- The soft face of a gripper jaw that lifts battery cells by two opposite sides.
- Carried by a flat aluminium jaw face, 90 mm wide and 49 mm high.
- Touches a cell side 58 mm wide, of which the middle 50 mm are flat. The whole height of the jaw face lies against the cell.
- From jaw face to cell there are 7.7 mm with the jaw open and 1.7 mm at its closed stop.
- The pair of jaws grips with 400 N. A cell weighs 5 kg and may see another 1 g while the robot moves.
- The cell must not slip or be scratched.
- Worn pads are replaced on site.
- Eight in each gripper, 4,000 a year.

With 1 g of motion on top of its weight, a cell pulls with 5 × 2 × 9.81 = 98 N. If the two jaws share the 400 N, each pad presses with 200 N and must hold 49 N, a friction of 0.25. Dry rubber gives more than that, so a plain flat pad is enough. I choose NBR, which stands traces of oil.

The pad is 3 mm thick. Open, it leaves 4.7 mm of free way beside the cell. Closing, it touches 1.3 mm before the jaw's stop, so a cell slightly under size is still gripped.

At 88 × 47 mm it stays 1 mm inside the jaw face all round, where no edge can catch and peel it. About 50 × 47 mm bears on the cell, at 0.09 MPa. Corners of 2 mm resist lifting. At 4,000 a year a simple steel-rule die pays, and the pads are glued on.

The part in CadQuery (millimetres):

```python
"""Jaw pad. z = 0 is the side that touches the cell, and z = 3 is glued to the jaw face.
y points up; y = 0 is the line of the screws that hold the jaw face, 27 above the pad."""

import cadquery as cq

PAD_THICK = 3

result = (
    cq.Workplane("XY")
    .moveTo(0, (-74 - 27) / 2)
    .rect(44 - -44, -27 - -74)
    .extrude(PAD_THICK)
    .edges("|Z")
    .fillet(2)
)
```
